This is a small servo's output: it swings ±90° and carries the user's horn. Heights are from the wheel's underside.

- Drive: 12-tooth, module 0.4 pinion (shift +0.5), 8.8 mm away, from 0.1 to 3.6, reducing 2.67:1. Above it, on the same axis, a 10.7 mm wheel turns up to 5.8.
- Supports: a 5.97 mm brass ring ending at 2.1, and a 6 mm ball bearing from 6.7 to 9.2.
- Horn: 25-tooth, 5.9 mm spline ending at 14.8, clear of a cap at 10.6; M3 screw.
- Sensor shaft from below, 2.5 mm with flats 1.5 apart, up to 4.7. It must follow without slack.
- Stop pin, 1.6 mm, standing up at radius 5.4, opposite the pinion at mid travel; 209 N.

Stall is 1.13 N·m, with 56.5 N sideways at the spline's top. Our smallest hob is module 0.3. Make 50,000 a year.

Torque enters at the teeth and leaves at the spline, so one piece avoids a joint between them. The spline is finer than our hobs, so I mould the form in metal. Stainless 420 can be hardened, then ground where it runs.

The ratio gives 32 teeth; the face is 3.3 mm. The hub is 6.5 mm: with the neighbouring wheel reaching 5.35 mm from its axis, 8.8 − 5.35 − 3.25 leaves 0.2 mm. The hub ends as a shoulder under the bearing, and the 5.995 mm journal slides into its bore.

Underneath, a 6.0 mm seat runs on the brass ring with 0.03 mm of play. It is 2.25 mm deep, which leaves 0.15 of end play. Above it, four ribs stand 1.47 mm apart and grip the sensor's 1.5 mm flats.

The stop pin's hole would break into the tooth roots, so the two gaps beside it, which never mesh, stay solid. The hole is 2.1 mm deep, with 0.7 left under the drill point.

The part in FreeCAD (millimetres):

```python
"""Output gear. Wheel, journal and spline in one hardened piece. Origin: the middle of the wheel's underside."""

import math
import FreeCAD as App
import Part
from FreeCAD import Vector


class Gear:
    def __init__(self, module, teeth, shift, tip_d):
        self.module, self.teeth, self.shift, self.tip_d = module, teeth, shift, tip_d


EDGE_R = 0.2
LEAD_IN, SMALL_LEAD_IN = 0.3, 0.2
PRESSURE_ANGLE = 20
BACKLASH = 0.01  # off each tooth; the wheels' shifts give the rest
OUTPUT_WHEEL = Gear(0.4, 32, -0.54, 13.1)
PLAY = 0.05
OUTPUT_END_PLAY = 0.15
OUTPUT_Z, OUTPUT_FACE = 22.3, 3.3
HUB_D = 6.5
JOURNAL_D, JOURNAL_TOP_Z = 5.995, 33.1  # g5: the bearing slides on with the lid
SPLINE_D, SPLINE_ROOT_D, SPLINE_TEETH, SPLINE_TOP_Z = 5.9, 5.15, 25, 37.1
SPLINE_LAND, SPLINE_GAP, SPLINE_CHAMFER, RUN_OUT_Z, RUN_OUT = 0.2, 0.1, 0.35, 33.4, 0.7
THREAD_D, THREAD_PITCH, COUNTERSINK_D = 3.0, 0.5, 3.8
THREAD_DEPTH, DRILL_DEPTH = 5.0, 6.5
KEY_WIDTH, KEY_LENGTH, KEY_DEPTH = 1.6, 2.8, 2.9
KEY_RIB_PITCH, KEY_RIB_R, KEY_RIB_RAMP, KEY_GRIP = 1.4, 0.2, 0.8, 0.015
SEAT_D = 6.0
RING_LENGTH = 2.5
TOWER_TOP_Z = 21.9
SEAT_DEPTH = TOWER_TOP_Z + RING_LENGTH + OUTPUT_END_PLAY - OUTPUT_Z
STOP_HOLE_D = 1.65
STOP_HOLE_DEPTH = 2.1
STOP_HOLE_POINT = 0.5
STOP_RADIUS = 5.4
STOP_PIN_Z = OUTPUT_Z + OUTPUT_FACE - STOP_HOLE_DEPTH
BEARING_Z = 29.0
POT_FLATS = 1.5


def slope(degrees):
    return math.tan(math.radians(degrees))


def polar(radius, degrees, z=0.0):
    return Vector(radius * math.cos(math.radians(degrees)), radius * math.sin(math.radians(degrees)), z)


def curve_through(points):
    curve = Part.BSplineCurve()
    curve.interpolate(points)
    return curve.toShape()


def gear_outline(gear, turn=0.0, solid_gaps=()):
    """Involute teeth with fully rounded roots, the first centred on +x before the turn. Gap k follows tooth k."""
    pressure = math.radians(PRESSURE_ANGLE)
    pitch_r = gear.module * gear.teeth / 2
    base_r, root_r, tip_r = pitch_r * math.cos(pressure), pitch_r - (1.25 - gear.shift) * gear.module, gear.tip_d / 2
    thickness = gear.module * (math.pi / 2 + 2 * gear.shift * math.tan(pressure)) - BACKLASH

    def half_tooth(radius):
        roll = math.acos(min(1.0, base_r / radius))
        return math.degrees(thickness / (2 * pitch_r) + math.tan(pressure) - pressure - math.tan(roll) + roll)

    # The root is one arc that touches the root circle and blends into both flanks
    step, centre_r = 360 / gear.teeth, root_r
    for _ in range(40):
        half_gap = math.radians(step / 2 - half_tooth(centre_r))
        centre_r = root_r + base_r * half_gap
    unwound = math.sqrt(max(centre_r ** 2 - base_r ** 2, 0)) - (centre_r - root_r)
    below_base = math.radians(step / 2 - half_tooth(base_r))
    blend_r = math.hypot(base_r, unwound) if unwound > 0 else root_r * math.cos(below_base) / (1 - math.sin(below_base))

    flank = [(r, half_tooth(r)) for r in (blend_r + (tip_r - blend_r) * k / 4 for k in range(5))]
    gaps = [k for k in range(gear.teeth) if k not in solid_gaps]
    edges = []
    for gap, following in zip(gaps, gaps[1:] + [gaps[0] + gear.teeth]):
        at, land_end = turn + gap * step, turn + following * step
        falling = [polar(r, at + a) for r, a in reversed(flank)]
        rising = [polar(r, at + step - a) for r, a in flank]
        edges.append(curve_through(falling))
        edges.append(Part.Arc(falling[-1], polar(root_r, at + step / 2), rising[0]).toShape())
        edges.append(curve_through(rising))
        edges.append(Part.Arc(rising[-1], polar(tip_r, (at + step + land_end) / 2), polar(tip_r, land_end + flank[-1][1])).toShape())
    return Part.Face(Part.Wire(edges))


def spline_outline(z):
    """Straight-flanked serrations."""
    step = 360 / SPLINE_TEETH
    land, foot = math.degrees(SPLINE_LAND / SPLINE_D), step / 2 - math.degrees(SPLINE_GAP / SPLINE_ROOT_D)
    tooth = ((SPLINE_ROOT_D, -foot), (SPLINE_D, -land), (SPLINE_D, land), (SPLINE_ROOT_D, foot))
    points = [polar(d / 2, k * step + a, z) for k in range(SPLINE_TEETH) for d, a in tooth]
    return Part.Face(Part.makePolygon(points + points[:1]))


def turned(*points):
    """Half a section through the z axis, as (radius, height), revolved."""
    corners = [Vector(r, 0, z) for r, z in points]
    half = Part.Face(Part.makePolygon(corners + corners[:1]))
    return half.revolve(Vector(0, 0, 0), Vector(0, 0, 1), 360)


base = OUTPUT_Z
top, run_out, journal_top = SPLINE_TOP_Z - base, RUN_OUT_Z - base, JOURNAL_TOP_Z - base
opposite = OUTPUT_WHEEL.teeth // 2

# Spline, its grooves running out above the journal
gear = spline_outline(run_out).extrude(Vector(0, 0, top - run_out))
tip_chamfer = turned((SPLINE_D / 2 - SPLINE_CHAMFER, top), (SPLINE_D / 2 + SPLINE_CHAMFER, top), (SPLINE_D / 2 + SPLINE_CHAMFER, top - 3 * SPLINE_CHAMFER))
# Half a tooth round, so that the seam lies in a groove
gear = gear.cut(tip_chamfer.rotated(Vector(0, 0, 0), Vector(0, 0, 1), 180 / SPLINE_TEETH))
neck_r = SPLINE_D / 2 + 0.01
journal = turned((0, OUTPUT_FACE), (HUB_D / 2, OUTPUT_FACE), (HUB_D / 2, BEARING_Z - base), (JOURNAL_D / 2, BEARING_Z - base), (JOURNAL_D / 2, journal_top - SMALL_LEAD_IN), (neck_r, journal_top),
                 (neck_r, run_out), (SPLINE_ROOT_D / 2 - PLAY, run_out + RUN_OUT), (0, run_out + RUN_OUT))
gear = gear.fuse(journal).removeSplitter()

# Wheel: the two gaps beside the stop pin never mesh and stay solid
wheel = gear_outline(OUTPUT_WHEEL, solid_gaps=(opposite - 1, opposite)).extrude(Vector(0, 0, OUTPUT_FACE))
gear = gear.fuse(wheel).removeSplitter()
stop_z = STOP_PIN_Z - base
gear = gear.cut(Part.makeCylinder(STOP_HOLE_D / 2, STOP_HOLE_DEPTH, Vector(-STOP_RADIUS, 0, stop_z)))
gear = gear.cut(Part.makeCone(0, STOP_HOLE_D / 2, STOP_HOLE_POINT, Vector(-STOP_RADIUS, 0, stop_z - STOP_HOLE_POINT)))

# Underside: seat on the journal ring, and the slot that drives the sensor, with a funnel at its mouth
gear = gear.cut(Part.makeCylinder(SEAT_D / 2, SEAT_DEPTH))
gear = gear.cut(Part.makeCone(SEAT_D / 2 + LEAD_IN / 2, SEAT_D / 2, LEAD_IN))
key = Part.makeBox(KEY_LENGTH, KEY_WIDTH, KEY_DEPTH, Vector(-KEY_LENGTH / 2, -KEY_WIDTH / 2, SEAT_DEPTH))
key = key.makeFillet(EDGE_R, [e for e in key.Edges if e.BoundBox.ZLength > KEY_DEPTH / 2])
gear = gear.cut(key)
mouth = [e for e in gear.Edges if e.Length < KEY_LENGTH and all(abs(v.Z - SEAT_DEPTH) < 1e-4 for v in e.Vertexes)]
gear = gear.makeChamfer(LEAD_IN, mouth)

# Four parallel ribs, ramped at their ends, grip the flats of the sensor's shaft without slack and slide along them
rib_x, rib_y = KEY_RIB_PITCH / 2, POT_FLATS / 2 + KEY_RIB_R - KEY_GRIP
rib_z = SEAT_DEPTH + LEAD_IN
ribs = []
for x in (-rib_x, rib_x):
    for y in (-rib_y, rib_y):
        ribs.append(Part.makeCone(KEY_RIB_R / 2, KEY_RIB_R, KEY_RIB_RAMP, Vector(x, y, rib_z)))
        ribs.append(Part.makeCylinder(KEY_RIB_R, KEY_DEPTH - LEAD_IN - KEY_RIB_RAMP, Vector(x, y, rib_z + KEY_RIB_RAMP)))
gear = gear.multiFuse(ribs).removeSplitter()

# Countersunk M3 for the horn screw
core_r, sink = (THREAD_D - THREAD_PITCH) / 2, (COUNTERSINK_D - THREAD_D) / 2
gear = gear.cut(turned((0, top), (COUNTERSINK_D / 2, top), (THREAD_D / 2, top - sink), (THREAD_D / 2, top - THREAD_DEPTH), (core_r, top - THREAD_DEPTH), (core_r, top - DRILL_DEPTH),
                       (0, top - DRILL_DEPTH - core_r * slope(20))))

result = gear
Part.show(result)
```
